This upright plate carries a robot-mounted extruder. Behind it is a round adapter; ahead of it are a level shelf with all the machinery and a brace. Positions are sideways and up from the adapter's axis.

- Adapter: Ø190 flange, Ø99.8 spigot 6 long, six M10 threads on Ø160 with one straight up, and a Ø10 pin 62 below the axis.
- Shelf: 30 thick, its edge against the plate from -103 to -73. Four M10 threads at ±66 and ±95, and two Ø10 holes at ±44 for pins that are pressed into this plate, all at -88.
- Brace: 20 thick, against the plate's front at 22 sideways. M10 threads at 60 and 86 up.
- Nothing may stand proud under the shelf, the brace or the adapter.
- Peak pitching moment: 3 kN m.
- Room: 250 wide, 230 high.
- 300 a year.

Shelf and brace pull the plate in opposite directions. Between the shelf's screws at -88 and the middle of the brace's at 73 there are 161 mm, so 3 kN m becomes 18.6 kN, or 9.3 kN on each brace screw. M10 carries that.

The plate is 30 thick. This leaves 19 mm under 11 mm deep counterbores, which sink the heads on both faces: the adapter's six from the front, the brace's two from behind. The shelf's four heads stay proud at the back, where they clear the adapter's flange by 7 mm.

It is 220 wide, which leaves 15 mm beyond the outer screws, and runs from -103, flush with the shelf, to 104. The upper corners are rounded to R60. The Ø100 hole goes right through and takes the spigot.

6061 tooling plate comes flat on both faces, so only outline, bores and holes are milled.

The model, in build123d:

```python
"""Back plate, lying on its rear face: x is sideways and y up from the adapter's axis, and z runs forward from the adapter. So UP looks ahead and DOWN looks back."""

import math
from functools import cache
from typing import NamedTuple
from build123d import *

UP, DOWN = Plane.XY, Plane((0, 0, 0), (1, 0, 0), (0, 0, -1))
LEAD = 1  # lead-in chamfer of seats
DOWEL = (10, 24)
TAP_DRILL = {3: 2.5, 4: 3.3, 5: 4.2, 6: 5, 8: 6.8, 10: 8.5, 12: 10.2, 16: 14, 20: 17.5}
CLEAR = {3: 3.4, 4: 4.5, 5: 5.5, 6: 6.6, 8: 9, 10: 11, 12: 13.5, 16: 17.5, 20: 22}
CENTRE = ((0, 0),)
SUB = Mode.SUBTRACT


def on(face, x=0, y=0, z=0):
    """The plane that looks the way of face and has its origin at x, y, z."""
    return Plane((x, y, z), face.x_dir, face.z_dir)


def polar(r, angle):
    return r * math.cos(math.radians(angle)), r * math.sin(math.radians(angle))


def ring(count, circle, first=None):
    """Spots spread evenly on a bolt circle, half a step off the x axis unless first is given."""
    return tuple(polar(circle / 2, (180 / count if first is None else first) + 360 * k / count) for k in range(count))


def grid(xs, ys):
    return tuple((x, y) for x in xs for y in ys)


def from_below(spots):
    return tuple((x, -y) for x, y in spots)


def path(points):
    """The closed run through points as (start, end, arc). A point may end in "C1" for a chamfer or "R5" for a radius; arc is (middle, centre) or None."""
    nodes = []
    for k, point in enumerate(points):
        here, corner = Vector(point[:2]), point[2] if len(point) > 2 else None
        if not corner:
            nodes.append((here, here, None))
            continue
        back, ahead = ((Vector(points[i % len(points)][:2]) - here).normalized() for i in (k - 1, k + 1))
        size, half = float(corner[1:]), math.acos(back.dot(ahead)) / 2
        reach, inward = size if corner[0] == "C" else size / math.tan(half), (back + ahead).normalized()
        centre = here + inward * (size / math.sin(half))
        nodes.append((here + back * reach, here + ahead * reach, (centre - inward * size, centre) if corner[0] == "R" else None))
    run = []
    for (enter, leave, arc), following in zip(nodes, nodes[1:] + nodes[:1]):
        run += [(enter, leave, arc), (leave, following[0], None)]
    return [piece for piece in run if (piece[1] - piece[0]).length > 1e-6]


def outline(points, plane=Plane.XY):
    with BuildSketch(plane) as sketch:
        with BuildLine():
            for start, end, arc in path(points):
                if arc:
                    ThreePointArc(start, arc[0], end)
                else:
                    Line(start, end)
        make_face()
    return sketch.sketch


def prism(points, z0, z1, plane=UP, mode=Mode.ADD):
    extrude(outline(points, plane.offset(z0)), z1 - z0, dir=plane.z_dir, mode=mode)


def turned(profile, plane=UP, spots=CENTRE, mode=Mode.ADD):
    """A profile of (radius, height) revolved about the plane's normal, once at each spot."""
    with BuildPart() as body:
        revolve(outline(profile, Plane.XZ), Axis.Z)
    add([plane.location * Pos(x, y) * body.part for x, y in spots], mode=mode)


class Holes(NamedTuple):
    """Drilled holes that start on face. With thread, d is the thread's size and thread its depth; ream gives an H7 hole with a lead-in."""
    face: Plane
    spots: tuple
    d: float
    depth: float
    thread: float = 0
    pitch: float = 0
    ream: bool = False

    @property
    def drill(self):
        if self.ream:
            return self.d - (0.3 if self.d <= 13 else 0.5)
        return (self.d - self.pitch if self.pitch else TAP_DRILL[self.d]) if self.thread else self.d


def clear(face, spots, size, depth):
    return Holes(face, spots, CLEAR[size], depth)


def pinned(face, spots, dowel=DOWEL, spare=0):
    """The holes of dowels; in the piece that is put over them they are spare deeper."""
    return Holes(face, spots, dowel[0], dowel[1] / 2 + spare, ream=True)


def drilled(*patterns):
    for h in patterns:
        r, core = h.d / 2, h.drill / 2
        sized = h.thread or h.ream and h.depth
        step = [(r, -sized), (core, -sized)] if sized else []
        mouth = [(r + LEAD, 0.5), (r + LEAD, 0), (r, -LEAD)] if h.ream else [(r, 0.5)]
        turned([(0, 0.5), *mouth, *step, (core, -h.depth), (0, -h.depth - 0.6 * core)], h.face, h.spots, SUB)


class Seat(NamedTuple):
    """A round milled face or bore, from top down to floor along the face's normal. Inside core there is no metal; a fit has a lead-in."""
    face: Plane
    d: float
    top: float
    floor: float
    core: float = 0
    spots: tuple = CENTRE
    fit: bool = False


def milled(*seats):
    for s in seats:
        r = s.d / 2
        mouth = [(r + LEAD, s.top + 0.5), (r + LEAD, s.top), (r, s.top - LEAD)] if s.fit else [(r, s.top + 0.5)]
        turned([(0, s.top + 0.5), *mouth, (r, s.floor), (0, s.floor)], s.face, s.spots, SUB)


SHELF_LOW = -103
SHELF_TOP = -73
TOOL_RECESS = 100
BACK_PLATE_T = 30
BACK_PLATE_PIN_R = 62
BACK_PLATE_PLAN = [(-110, SHELF_LOW, "R3"), (110, SHELF_LOW, "R3"), (110, 104, "R60"), (-110, 104, "R60")]
BACK_PLATE_SPOTS = ring(6, 160, 90)
SHELF_EDGE_SPOTS, SHELF_EDGE_PINS = (grid(ys, [(SHELF_LOW + SHELF_TOP) / 2]) for ys in ((-95, -66, 66, 95), (-44, 44)))
GUSSET_MIDDLE = 22
GUSSET_BACK_SPOTS = grid([GUSSET_MIDDLE], (60, 86))
BACK_PLATE_SEATS = [Seat(on(UP, z=BACK_PLATE_T), TOOL_RECESS, 0, -BACK_PLATE_T - 0.5, fit=True), Seat(on(UP, z=BACK_PLATE_T - 11), 18, 11, 0, spots=BACK_PLATE_SPOTS),
                    Seat(on(DOWN, z=11), 18, 11, 0, spots=from_below(GUSSET_BACK_SPOTS))]
BACK_PLATE_HOLES = [clear(on(UP, z=BACK_PLATE_T - 11), BACK_PLATE_SPOTS, 10, BACK_PLATE_T - 10), clear(on(UP, z=BACK_PLATE_T), SHELF_EDGE_SPOTS, 10, BACK_PLATE_T + 1),
                    clear(on(DOWN, z=11), from_below(GUSSET_BACK_SPOTS), 10, BACK_PLATE_T - 10), pinned(on(UP, z=BACK_PLATE_T), SHELF_EDGE_PINS), pinned(DOWN, ((0, BACK_PLATE_PIN_R),), spare=2)]


def plate_piece(plan, z0, z1, seats, holes):
    with BuildPart() as plate:
        prism(plan, z0, z1)
        milled(*seats)
        drilled(*holes)
    return plate.part


@cache
def make_back_plate():
    return plate_piece(BACK_PLATE_PLAN, 0, BACK_PLATE_T, BACK_PLATE_SEATS, BACK_PLATE_HOLES)


result = make_back_plate()
```
